- Needed: 1,000 covers a year for the electronics at the back of a robot joint. Lengths start at the plate that the cover sits on; angles start at the supply socket.
- Plate: 62.5 mm across, with M1.6 threads on a 56 mm circle at 80°, 170°, 260° and 350°.
- Circuit boards: 46 mm across; the last one's rear face is at 19, and parts on it reach 21.
- Supply plug: 10.2 x 1.4 mm, centred at 20, pushed in radially from outside by hand.
- The robot's link slides over everything from the rear with a 63 mm bore. The joint's length limit leaves 34 mm behind the plate.
- Handling loads only; indoor dust, -10 to 50 °C.
- Technicians take it off for repairs.

A plain cup does this job. It is turned from 6061-T6 bar, with no tool to pay for at 1,000 a year. The outside is finished while the piece is still solid, then soft jaws hold it for hollowing, because a 1.2 mm wall would give under hard ones.

- The body is 49 mm across and 46.6 inside, 0.3 mm clear of the boards all round.
- At 23.5 mm long, it leaves 1.3 mm behind the tallest parts.
- The corner is 2.2 mm outside and 1 inside, which keeps the wall even round the bend.
- The flange is 61.6 mm across, so the link passes over it.
- Four countersunk screws lie flush, and their cones centre the cover, so it needs no spigot.
- The window is a 14 x 3 mm slot milled from the side. It gives the plug 0.8 mm above and below, and stays open 1.9 mm at each end.

CAD program (build123d, mm):

```python
"""Rear cover. Its x axis points at the window."""

from build123d import *

class R(float):
    """A corner's radius in a turned outline."""


def spaced(count, first=0):
    return [first + k * 360 / count for k in range(count)]


EDGE = 0.2  # broken edge
LEAD = 0.3  # bevel inside the open mouth, which slides over the boards
CAP = {2: (0.4, 3.8, 1.5, 2.2, 4.2), 3: (0.5, 5.5, 2.5, 3.2, 5.8)}
CLEARANCE = {1.6: 1.8, **{m: row[3] for m, row in CAP.items()}}
COVER_M = 1.6
COUNTERSINK = 3.4
FRONT_L = 19
MOTOR_L = 25
PLATE_T = 5
MOTOR_WAY, SIGNAL_WAY, INLET_WAY = spaced(3, 60)  # angles from the joint's top, as are the screws' below: the motor's leads, the encoders' leads, the robot's plug
COVER_D, COVER_L, COVER_FLANGE_D, COVER_WALL, COVER_CORNER = 49, 23.5, 61.6, 1.2, 2.2
COVER_PCD = 56
COVER_SCREWS = spaced(4, 20)
COVER_OUTSIDE = [(COVER_FLANGE_D, 0, EDGE), (COVER_FLANGE_D, COVER_WALL, EDGE), (COVER_D, COVER_WALL), (COVER_D, COVER_L, R(COVER_CORNER)), (0, COVER_L)]
COVER_INSIDE = [(COVER_D - 2 * COVER_WALL, 0, LEAD), (COVER_D - 2 * COVER_WALL, COVER_L - COVER_WALL, R(COVER_CORNER - COVER_WALL)), (0, COVER_L - COVER_WALL)]
BOARD_T = 1
STANDOFFS = {4: 3.3, 7: 5, 5: 4.5}  # from the front: length, depth of its thread
INLET_PLUG = (11.95, 7.6, 2, 10.2, 1.4, 5, 2)  # Molex Pico-Lock 2.0, 4 ways; the plug belongs to the robot's harness
WINDOW_L = 14
WINDOW_W = 3
X_PLATE = FRONT_L + MOTOR_L
X_COVER = X_PLATE + PLATE_T
POST_1, POST_2, POST_3 = STANDOFFS
X_BOARD_1 = X_COVER + POST_1
X_BOARD_2 = X_BOARD_1 + BOARD_T + POST_2
X_DRIVER = X_BOARD_2 + BOARD_T + POST_3
WINDOW_AT = X_DRIVER + BOARD_T + INLET_PLUG[2] / 2 - X_COVER
COVER_HOLES = [angle - INLET_WAY for angle in COVER_SCREWS]


def section(outside, inside):
    """Half the section of a turned piece, between its two outlines."""
    corners = outside + inside[::-1]
    with BuildSketch(Plane.XZ) as sketch:
        Polygon(*[(d / 2, z) for d, z, *_ in corners], align=None)
        for d, z, size in (corner for corner in corners if len(corner) == 3):
            vertex = sketch.vertices().sort_by_distance((d / 2, z, 0))[0]
            if isinstance(size, R):
                fillet(vertex, size)
            else:
                chamfer(vertex, size)
    return sketch.sketch


def on_rear(z, pcd, angles):
    """Places on a face that looks to the rear; their z points out of the face."""
    return [Rot(0, 0, a) * Pos(pcd / 2, 0, z) for a in angles]


with BuildPart() as cover:
    revolve(section(COVER_OUTSIDE, COVER_INSIDE), Axis.Z)
    with Locations(*on_rear(COVER_WALL, COVER_PCD, COVER_HOLES)):
        CounterSinkHole(CLEARANCE[COVER_M] / 2, COUNTERSINK / 2, counter_sink_angle=90)
    with BuildSketch(Plane.YZ):
        with Locations((0, WINDOW_AT)):
            SlotOverall(WINDOW_L, WINDOW_W)
    extrude(amount=COVER_D / 2, mode=Mode.SUBTRACT)

result = cover.part
```
